We need 50,000 a year of the straight, visible body of a shower arm, which carries water at up to 16 bar and matches chrome-plated mixers. From its wall end, a sleeve fills it for 40 mm, 24.3 mm across for the first 9 mm and 23.3 mm beyond, with an M5 screw entering from below at 4.5 mm; at 230 mm, also below, sits a 24 mm outlet boss with a 12 mm bore, a saddle of 13.05 mm radius and a flat 12.4 mm from the axis; the far end takes a cap with a 26 mm flange and a 23.3 mm shank 4 mm long. All three are joined to it watertight, and the outlet is pulled down with 100 N.

The saddle and the cap's flange call for 26 mm outside. Drawn C260 brass tube with a 1.5 mm wall is light, brazes well and takes chrome.

Both ends are bored to 23.4 mm, since a raw bore varies more than a braze gap allows. The first 9 mm is opened to 24.4 mm, and the step so formed stops the sleeve. Just past the sleeve the wall is 1.3 mm, where 100 N × 190 mm / 593 mm³ = 32 MPa.

For the outlet, a flat seat, ending on a 24.1 mm circle, is milled 0.6 mm deep. It locates the boss and leaves 0.9 mm of wall at its thinnest, round a 12 mm hole. The tube runs 17 mm past the outlet's centre, which keeps that seat clear of the cap's bored length.

The screw's 5.5 mm clearance hole is cut in the same set-up as the outlet, before brazing, so the two line up.

CAD program (OpenSCAD, mm):

```openscad
// Tube. Drawn tube with seats for sleeve, cap and outlet boss; z = 0 lies in
// the face of the house wall, and the tube's wall end is at z = 10.

$fn = 96;

PLATE_DEPTH = 10;
ARM_D = 26;
REACH = 240;
ARM_END = 258;
TUBE_WALL = 1.5;
SEAT_D = 23.4;  // bored in both ends of the tube
SEAT_SPARE = 0.5;
BRAZE_GAP = 0.05;
BAND_SEAT_D = 24.4;  // the band gives the screw its thread, and its shoulder locates the sleeve
BAND_L = 9;
SLEEVE_LAP = 40;
CAP_FLANGE = 1;
CAP_LAP = 4;
CAP_SEAT_CHAMFER = 0.4;  // in the tube, clears the radius under the cap's flange
BOSS_D = 24;
OUTLET_BORE = 12;
BOSS_SEAT_DEPTH = 0.6;  // locates the boss on the tube
SCREW_AT = 14.5;
SCREW_CLEARANCE = 5.5;  // in the tube
TUBE_BORE = ARM_D - 2 * TUBE_WALL;
TUBE_END = ARM_END - CAP_FLANGE;
BOSS_SEAT_D = BOSS_D + 2 * BRAZE_GAP;

eps = 0.01;

// A place on the underside of tube or sleeve, with z pointing out of it.
module underside(distance) {
    translate([0, -ARM_D / 2, distance])
        rotate([90, 0, 0])
            children();
}

// A hole of diameter d that goes down from z = 0.
module hole(d, depth) {
    translate([0, 0, -depth])
        cylinder(d = d, h = depth + eps);
}

// The tube's wall, with the seats for sleeve and cap.
module wall() {
    sleeve_seat_end = PLATE_DEPTH + SLEEVE_LAP + SEAT_SPARE;
    cap_seat_end = TUBE_END - CAP_LAP - SEAT_SPARE;

    rotate_extrude()
        polygon([
            [ARM_D / 2, PLATE_DEPTH],
            [ARM_D / 2, TUBE_END],
            [SEAT_D / 2 + CAP_SEAT_CHAMFER, TUBE_END],
            [SEAT_D / 2, TUBE_END - CAP_SEAT_CHAMFER],
            [SEAT_D / 2, cap_seat_end],
            [TUBE_BORE / 2, cap_seat_end],
            [TUBE_BORE / 2, sleeve_seat_end],
            [SEAT_D / 2, sleeve_seat_end],
            [SEAT_D / 2, PLATE_DEPTH + BAND_L],
            [BAND_SEAT_D / 2, PLATE_DEPTH + BAND_L],
            [BAND_SEAT_D / 2, PLATE_DEPTH],
        ]);
}

module tube() {
    difference() {
        wall();
        underside(REACH) {
            hole(OUTLET_BORE, ARM_D / 2);
            hole(BOSS_SEAT_D, BOSS_SEAT_DEPTH);
        }
        underside(SCREW_AT)
            hole(SCREW_CLEARANCE, ARM_D / 2);
    }
}

tube();
```
